- Hinge bracket for a folding leg at the upper corner of a small lander's frame.
- Datum: hinge pin axis, 12 mm pin, level.
- Frame: a 20 mm rail parallel to the pin, 40 mm behind it and 8 mm above; an 18 mm corner post, 40 mm behind and 26 mm to the left or the right. Both kinds of corner occur equally.
- Leg: an eye 18 mm wide that reaches 16.7 mm behind the pin. A fixed cam, 6 mm thick, rests its foot 16.85 mm behind the pin.
- A crush pad, 13.5 mm deep, 18 mm wide and 11 mm high, stops the eye. It lies from 6 to 17 mm above the pin, its front 10.5 mm behind it.
- A release unit with an M10 × 1 thread enters from behind, 7.5 mm below the pin and 6.2 mm to one side.
- Landing: 180 N·m, with about 17 kN between pad and pin, at 460 °C.
- 24 a year.

Pad and pin pull against each other with 17 kN, so ears, floor and back plate are one piece, milled from a titanium grade 5 block (Ti-6Al-4V). The two ears are 8 mm thick with a 17 mm radius. Beside the pin hole they keep 2 × 8 × 22 = 352 mm², or 48 MPa.

The gap is 18.6 mm, 0.3 mm clear on each side of the eye. Its floor lies 17 mm behind the pin to back the cam, and leaves 13 mm of metal for the release unit's thread. The pad sits in a pocket 7 mm deep. Only 6 mm of plate remains behind it. The rail touches that along one line, 8 mm above the pin, and isn't counted on: the 17 kN must return to the ears through the plate. Clamped between them, the plate takes 17,000 × 18.6 / 12 = 26,350 N·mm. Even if all 26 mm of its height above the pocket's foot help, that is 26 × 6² / 6 = 156 mm³, or 169 MPa. Grade 2 yields at about 90 MPa at 460 °C, so a plate of it would be overloaded almost twofold and bulge at the landing. Grade 5 still bears over 400 MPa at that heat. That is just enough even if only the 11 mm behind the pad help, with 11 × 6² / 6 = 66 mm³ and 399 MPa. It is welded to the frame's grade 2 tubes under argon, as grade 2 would be.

The plate is 60 × 64 mm, so it reaches 4 mm past the corner post's axis. The post is 1 mm further back than the rail, and 1 mm weld pads make up the difference. They are on both edges, so one piece fits either corner.

The model, in OpenSCAD:

```openscad
// Clevis. The rail lies between pads on its back, which reach to the corner post

$fn = 96;
eps = 0.01;

PIN_D = 12;
FLOOR = 17;
FORK_W = 18;
SIDE_PLAY = 0.3;
HEEL_Z = 4.5;
CRUSH_Z = 6;
CRUSH_CORNER = 6.2;
EAR_R = 17;
EAR_T = 8;
PLATE = [60, 64];
PLATE_T = 6;
PIN_OUT = 40;
PULLER_PIN = 6;
PULLER_Y = -6.2;
PULLER = [10, 1];  // thread, pitch
HINGE_DROP = 8;
RAIL_D = 20;
POST_D = 18;
PLATE_CORNER = 12;
WELD_PAD_W = 8;
RAIL_BAND = 10;
BACK = PIN_OUT - RAIL_D / 2;  // from the hinge pin to the back of a clevis
WELD_PAD_H = (RAIL_D - POST_D) / 2;  // from there to the corner post
SEAT_THREAD = BACK - FLOOR + 2;
HALF_GAP = FORK_W / 2 + SIDE_PLAY;
PULLER_Z = -HEEL_Z - PULLER_PIN / 2;
CRUSH_X = PLATE_T - BACK;  // only the plate is left behind the pad, so the block is titanium grade 5
gap = 2 * HALF_GAP;

module rounded_rectangle(size, r) {
    offset(r) square([size[0] - 2 * r, size[1] - 2 * r], center = true);
}

// Extrudes a (y, z) profile along +x, from the given x.
module extrude_x(x, length) {
    translate([x, 0, 0]) rotate([90, 0, 90]) linear_extrude(length) children();
}

// Room of a blind tapped hole below z = 0: the thread, and three pitches more of its core.
module tapped(d, depth, pitch) {
    core = (d - pitch) / 2;
    end = depth + 3 * pitch;
    rotate_extrude()
        polygon([[0, 1], [d / 2, 1], [d / 2, -depth], [core, -depth], [core, -end], [0, -end - core * tan(31)]]);
}

// A place in the back of a lug or clevis, z pointing out of it.
module from_back(back, y, z) {
    translate([-back, y, z]) rotate([0, -90, 0]) children();
}

// Where a crush pad lies, in a pocket of the floor above the cam's foot
module crush_seat(width) {
    translate([0, CRUSH_Z + EAR_R]) rounded_rectangle([width, 2 * EAR_R], CRUSH_CORNER);
}

module plate() {
    extrude_x(-BACK, PLATE_T) rounded_rectangle(PLATE, PLATE_CORNER);
}

module weld_pads() {
    extrude_x(-BACK - WELD_PAD_H, WELD_PAD_H + eps)
        difference() {
            for (side = [-1, 1])
                translate([side * (PLATE[0] - WELD_PAD_W) / 2, 0])
                    square([WELD_PAD_W, PLATE[1] - 2 * PLATE_CORNER], center = true);
            translate([0, HINGE_DROP]) square([PLATE[0] + 2, RAIL_BAND], center = true);
        }
}

module ears() {
    rotate([90, 0, 0])
        linear_extrude(gap + 2 * EAR_T, center = true)
            difference() {
                union() {
                    circle(EAR_R);
                    translate([CRUSH_X - eps, -EAR_R]) square([eps - CRUSH_X, 2 * EAR_R]);
                }
                circle(PIN_D / 2);
            }
}

difference() {
    union() {
        plate();
        weld_pads();
        ears();
    }
    extrude_x(-FLOOR, 3 * EAR_R) square([gap, 3 * EAR_R], center = true);
    extrude_x(CRUSH_X, BACK - FLOOR) crush_seat(gap);
    from_back(BACK, PULLER_Y, PULLER_Z) tapped(PULLER[0], SEAT_THREAD, PULLER[1]);
}
```
